The barrel of a 20 mL syringe has to stand still while a pump drives its plunger. Design the block that holds it; 60 a year.

Datum: the pump's base face, the syringe's axis, which lies 30 above it, and the block's end toward the plunger. The base stands upright on the gantry's back, with the syringe level; all heights and directions here are given as if the base lay flat.

The barrel is about 22 across. Its finger wings are 2 thick and up to 30 x 45, with the long side upright and corners of radius 9. The plunger pushes them against the block with up to 200 N. A loose plate clamps the wings from the plunger's side. Its two M4 screws come from the far end, parallel to the axis, 20 to either side and 18 below it.

A bar presses the barrel down from above, on M4 screws 20 from the datum end and 20 to either side, reaching 9.2 in. Four M4 screws come up through the base, 10 and 28 from that end, 12 to either side, reaching 8.5 in.

The syringe is changed by hand, and ink may drip.

Barrels vary a little between makers, so I use a 90 degree vee rather than a bore. It opens at the level of the axis, and the syringe is laid in from that side. On the machine the vee opens sideways, so a hand holds the syringe until it is clamped. The vee's bottom has a radius of 8, smaller than the barrel's 11, so the flanks do the locating.

The wings sit in a recess in the end face, 31 wide and 23 below the axis. It is 1.8 deep, so they stand 0.2 proud and the plate clamps them without play.

The block is 50 wide, for screws at ±20, and 36 long. The 200 N act 30 above the base and try to tip it forward. The two rear screws take about 105 N each, which M4 carries easily.

It is 6061, milled standing on end so that the vee is simply part of the outline, then anodised against ink.

The model, in FreeCAD:

```python
"""Syringe cradle. A vee block; its top is level with the syringe's axis."""

import math
import FreeCAD as App
import Part
from FreeCAD import Vector

X = Vector(1, 0, 0)
Z = Vector(0, 0, 1)


def both(*sizes):
    """Each size to either side of the middle."""
    return sorted(side * size for size in sizes for side in (-1, 1))


def grid(xs, ys, zs):
    """Every point that these coordinates give; each is a number or a list."""
    xs, ys, zs = (v if isinstance(v, (list, tuple)) else [v] for v in (xs, ys, zs))
    return [Vector(x, y, z) for x in xs for y in ys for z in zs]


PITCH = {3: 0.5, 4: 0.7, 5: 0.8, 6: 1, 8: 1.25}
CLEARANCE = {3: 3.4, 4: 4.5, 5: 5.5, 6: 6.6, 8: 9}
PUMP_T = 12
PUMP_AXIS = PUMP_T + 30
BARREL_D = 22
SYRINGE_FLANGE_T = 2
WING_SEAT = (31, 23)
CRADLE_L = 36
CRADLE_W = 50
FLANGE_SEAT = SYRINGE_FLANGE_T - 0.2  # the wings stand 0.2 proud, so that the plate clamps them without play
CRADLE_SCREWS, THUMB_X = ((10, 28), both(12)), 20
KEEPER_SCREW_Y = both(20)
BARREL_KEEPER = (21, 24, -18)


def tap(points, way, m, engaged):
    """Blind tapped holes for screws that go in so far: the thread runs on 1.5 pitches, the drill 2 more."""
    core, thread = (m - PITCH[m]) / 2, engaged + 1.5 * PITCH[m]
    deep = thread + 2 * PITCH[m]
    holes = []
    for p in points:
        holes.append(Part.makeCylinder(m / 2, thread, p, -way))
        holes.append(Part.makeCylinder(core, deep - thread, p - way * thread, -way))
        holes.append(Part.makeCone(core, 0, 0.6 * core, p - way * deep, -way))
    return holes


def clear(points, way, m, through):
    """Clearance holes for screws."""
    return [Part.makeCylinder(CLEARANCE[m] / 2, through, p, -way) for p in points]


def flange_seat(x, y, z, size, thick):
    """A recess, from x on, for a flange of the syringe; it opens toward +z."""
    width, deep = size
    recess = Part.makeBox(thick, width, deep + width, Vector(x, y - width / 2, z - deep))
    corners = [e for e in recess.Edges
               if abs(e.Length - thick) < 1e-6 and e.CenterOfMass.z < z]
    return recess.makeFillet(8, corners)


high, vee = PUMP_AXIS - PUMP_T, BARREL_D / 2 / math.sin(math.radians(45))
cradle = Part.makeBox(CRADLE_L, CRADLE_W, high, Vector(0, -CRADLE_W / 2, 0))

outline = Part.makePolygon([
    Vector(0, -vee, high),
    Vector(0, 0, high - vee),
    Vector(0, vee, high),
    Vector(0, -vee, high),
])
groove = Part.Face(outline).extrude(X * CRADLE_L)
root = [e for e in groove.Edges if e.CenterOfMass.z < high - vee + 0.01]
groove = groove.makeFillet(8, root)

cradle = cradle.cut(groove)
cradle = cradle.cut(flange_seat(0, 0, high, WING_SEAT, FLANGE_SEAT))
cradle = cradle.cut(clear(grid(0, KEEPER_SCREW_Y, high + BARREL_KEEPER[2]), -X, 4, CRADLE_L))
cradle = cradle.cut(tap(grid(THUMB_X, KEEPER_SCREW_Y, high), Z, 4, 10.5))
cradle = cradle.cut(tap(grid(*CRADLE_SCREWS, 0), -Z, 4, 8.5))

result = cradle.removeSplitter()
Part.show(result)
```
